- Lines the inner face of a hard plastic gripper finger, so that a cup or a box doesn't slip. Each gripper has two fingers, which makes ten pads a year.
- Datum: the fingertip. The face is 28 mm tall, with 4 mm radii at the tip's corners. It runs straight for 19.7 mm to a knee, then falls away by 20°. The knee is rounded to 8 mm. The slope stays flat until 51 mm past the knee, where another curve begins.
- Grip: 4.6 N at the tips, or about 7 N on a cup further in. Two pads together hold 0.3 kg by friction alone.
- Dry indoor use, with frequent wiping.

Holding 0.3 kg, or 2.9 N, between two faces pressed with 4.6 N needs a friction of 2.9/9.2 = 0.32. Bare plastic is doubtful there; neoprene reaches it.

The pad is cut flat from 1.5 mm sheet with a knife and a template, never a laser, which would drive hydrogen chloride out of the neoprene. It is bent cold round the 20° knee as it is glued on with contact adhesive. Cured rubber takes no lasting bend from a warm form, and needs none here: round the 8 mm radius its faces stretch or shorten by only 0.75/8.75 = 9%, which the glue holds easily. One piece covers both the straight tip and the slope, with no joint where a box's edge could catch.

It is 27 mm tall and stops 0.5 mm short of the finger's edges all round the tip, with 3.5 mm corner radii to follow them. Toward the root it ends 50.5 mm past the knee, just before the next curve, so its end is glued to a flat.

CAD program (CadQuery, mm):

```python
"""Grip pad. Lines a finger from its tip to the curve past its slope.

Drawn in place on the finger at the +y side. The origin is on the jaw's hinge axis, at the middle of the finger's height;
the fingertip is at x = -113, and the straight part of the finger's face at y = 8.5.
"""

import math
import cadquery as cq

FINGER_H, FINGER_T, BOW_T, FINGER_TIP, TIP_R = 28, 3.5, 4.5, 113, 4
BACK_Y, TIP_Y, TIP_KNEE, BOW_ANGLE, KNEE_R = 31, 12, 94, 21, 8
BOW_KNEE = TIP_KNEE - (BACK_Y - TIP_Y) / math.tan(math.radians(BOW_ANGLE))
KNEE_SHIFT = FINGER_T * math.tan(math.radians(BOW_ANGLE / 2))
PAD_T, PAD_SLOPE_L, PAD_INSET, PAD_ANGLE = 1.5, 50.5, 0.5, 20


def blade():
    """A finger's outline on the +y side, from its inner bow round the tip to its outer bow."""
    inner_knee = (KNEE_SHIFT - TIP_KNEE, TIP_Y - FINGER_T)
    inner_bow = (inner_knee[0] + (BACK_Y - BOW_T - inner_knee[1]) / math.tan(math.radians(PAD_ANGLE)), BACK_Y - BOW_T)
    return [inner_bow, inner_knee, (-FINGER_TIP, TIP_Y - FINGER_T), (-FINGER_TIP, TIP_Y), (-TIP_KNEE, TIP_Y), (-BOW_KNEE, BACK_Y)]


angle = math.radians(PAD_ANGLE)
knee, tip = cq.Vector(*blade()[1]), PAD_INSET - FINGER_TIP
slope, outward = cq.Vector(math.cos(angle), math.sin(angle)), cq.Vector(math.sin(angle), -math.cos(angle))
face_knee = knee + cq.Vector(math.tan(angle / 2), -1) * PAD_T
end = knee + slope * PAD_SLOPE_L
profile = [(p.x, p.y) for p in (cq.Vector(tip, face_knee.y), face_knee, end + outward * PAD_T, end, knee, cq.Vector(tip, knee.y))]

result = (
    cq.Workplane("XY")
    .polyline(profile)
    .close()
    .extrude(FINGER_H / 2 - PAD_INSET, both=True)
    .edges(cq.selectors.NearestToPointSelector(knee.toTuple()))
    .fillet(KNEE_R)
    .edges(cq.selectors.NearestToPointSelector(face_knee.toTuple()))
    .fillet(KNEE_R + PAD_T)
    .faces("<X")
    .edges("|Y")
    .fillet(TIP_R - PAD_INSET)
)
```
